- Carries a robot arm beside the leg of a field machine. One per machine, ten a year.
- Datum: the outer face of a mounting flange on the leg; distances run outward from it.
- The flange is welded to the near end.
- A 70 mm square post is welded underneath, its axis at 270 mm; it is cut to suit.
- The arm's mounting plate, 180 mm long, is welded on top with the arm's axis at 204 mm.
- A 3 mm cap closes the far end.
- Load: 250 N of arm and electrics, and 112 N m when both shoulder drives peak. With the arm square to the row, that moment twists the beam.
- The picking head works up to 733 mm from the arm's axis and should move well under 1 mm from this twist.
- Outdoors, in rain.

Twist governs here, so the beam is a closed tube: S235, 70 wide, 80 high, 3 mm wall. Its torsion constant is 4 × (67 × 77)² / 96 = 1.1 × 10⁶ mm⁴. If the flange alone held it, 112 N m over 204 mm would turn it 0.00026 rad, or 0.19 mm at the head. The post shares the load, so the real figure is lower. An open channel of the same wall would twist many times as far.

The 70 mm width matches the post, so their sides are flush for welding. At 308 mm long, the beam runs 3 mm past the post's outer face.

80 × 70 × 3 is not a usual stock size, so the tube is made of two channels, folded from 3 mm sheet and butt-welded along the middle of both 80 mm sides. The torsion sum needs both seams unbroken over the full length. It is then sawn square and drilled in a jig. A 6.6 mm hole in the underside, 40 mm from the flange, vents and drains the tube once both ends are closed. The two sides stay whole: nothing on the machine bolts through them, and a spare 9 mm cross hole above the post would let rain into the bare inside.

The model, in CadQuery, which still draws the tube in one piece without the seams:

```python
"""Pedestal beam left: z runs outward from the flange's outer face, and +Y points down."""

import cadquery as cq

POST = 70
POST_WALL = 3
FRAME_HALF = 140
PEDESTAL_BEAM_H = 80
FLANGE_T = 8
PEDESTAL_END = 456


def box_tube(w, h, wall, length):
    """Hollow section along z."""
    outer = cq.Workplane("XY").rect(w, h).extrude(length).edges("|Z").fillet(2 * wall)
    inner = (
        cq.Workplane("XY")
        .rect(w - 2 * wall, h - 2 * wall)
        .extrude(length)
        .edges("|Z")
        .fillet(wall)
    )
    return outer.cut(inner)


part = box_tube(POST, PEDESTAL_BEAM_H, POST_WALL, PEDESTAL_END - FRAME_HALF - FLANGE_T)

# weld vent
vent = (
    cq.Workplane("XZ", origin=(0, PEDESTAL_BEAM_H / 2, 40))
    .circle(6.6 / 2)
    .extrude(POST_WALL)
)

result = part.cut(vent)
```
